A small air motor has diaphragms whose middle is clamped to a moving lug. This part does the clamping on the pressure side.

- Under the diaphragm lies a support 10 mm across. An M3 screw runs through both; its button head is 5.7 mm across and 1.65 mm high.
- The clamped layers, cloth and silicone, are 0.55 mm thick when squeezed.
- The lug moves 1 mm in and out and 1 mm to each side of its middle position. There, the cylinder's lid is 5.5 mm above the support's face.
- The cylinder's ring has a 15 mm bore.
- At 8.3 bar the free part of the diaphragm pulls on the clamp's edge with about 45 N.
- Thirty-six a year. The motor runs in an MRI scanner, so no metal.

Height is the tight direction. With the lug fully out, 4.5 mm remain under the lid. The squeezed layers take 0.55 mm and the screw's head 1.65 mm, which leaves 2.3 mm. A washer of 1.6 mm keeps 0.7 mm free.

Its diameter matches the support at 10 mm, so the layers are gripped almost out to the edge, where the 45 N pull. In the 15 mm ring that leaves 2.5 mm all round, and 1.5 mm when the lug is fully aside.

The screw's head covers only 5.7 mm, so the washer has to spread its force without dishing. PPSU is stiff enough for that at this thickness. The hole is 3.2 mm for the M3 screw. It is turned and parted off from bar.

One of its outer edges presses into the silicone just where it flexes at every stroke, and a sharp edge there can cut the diaphragm. So that edge has a radius of 0.3 mm. The other has the same, so the washer can go in either way up. The flat grip ends at 9.4 mm across, 0.3 mm inside the support's edge all round.

CAD program (build123d, mm):

```python
"""Outer washer."""

from build123d import *

WASHER_D = 10
OUTER_WASHER_T = 1.6
WASHER_EDGE_R = 0.3  # the silicone flexes at this edge


def outline(corners, plane=Plane.XY):
    """A sketch through (x, y, corner radius, radius of the edge that follows: + bulges to its left)."""
    corners = [(*c, 0, 0)[:4] for c in corners]
    with BuildSketch() as sketch:
        with BuildLine():
            for (x, y, _, bulge), end in zip(corners, corners[1:] + corners[:1]):
                RadiusArc((x, y), end[:2], bulge) if bulge else Line((x, y), end[:2])
        make_face()
        for x, y, radius, _ in corners:
            if radius:
                fillet(sketch.vertices().sort_by_distance((x, y, 0))[0], radius)
    face = sketch.sketch.faces()[0]
    return plane * (face if face.normal_at().Z > 0 else -face)


def turn(*points, mode=Mode.ADD):
    """Revolves the half section (r, z, radius of the edge that follows) about Z."""
    revolve(outline([(r, z, 0, *arc) for r, z, *arc in points], Plane.XZ), Axis.Z, mode=mode)


def tube(outer, inner, z0, z1, lead=0):
    """A plain ring; its outer edges are sharp unless a lead-in is given."""
    r = outer / 2
    skin = [(r - lead, z0), (r, z0 + lead), (r, z1 - lead), (r - lead, z1)] if lead else [(r, z0), (r, z1)]
    turn((inner / 2, z0), *skin, (inner / 2, z1))


with BuildPart() as washer:
    tube(WASHER_D, 3.2, 0, OUTER_WASHER_T)
    fillet([e for e in washer.edges().filter_by(GeomType.CIRCLE) if abs(e.radius - WASHER_D / 2) < 1e-3], WASHER_EDGE_R)

result = washer.part
```
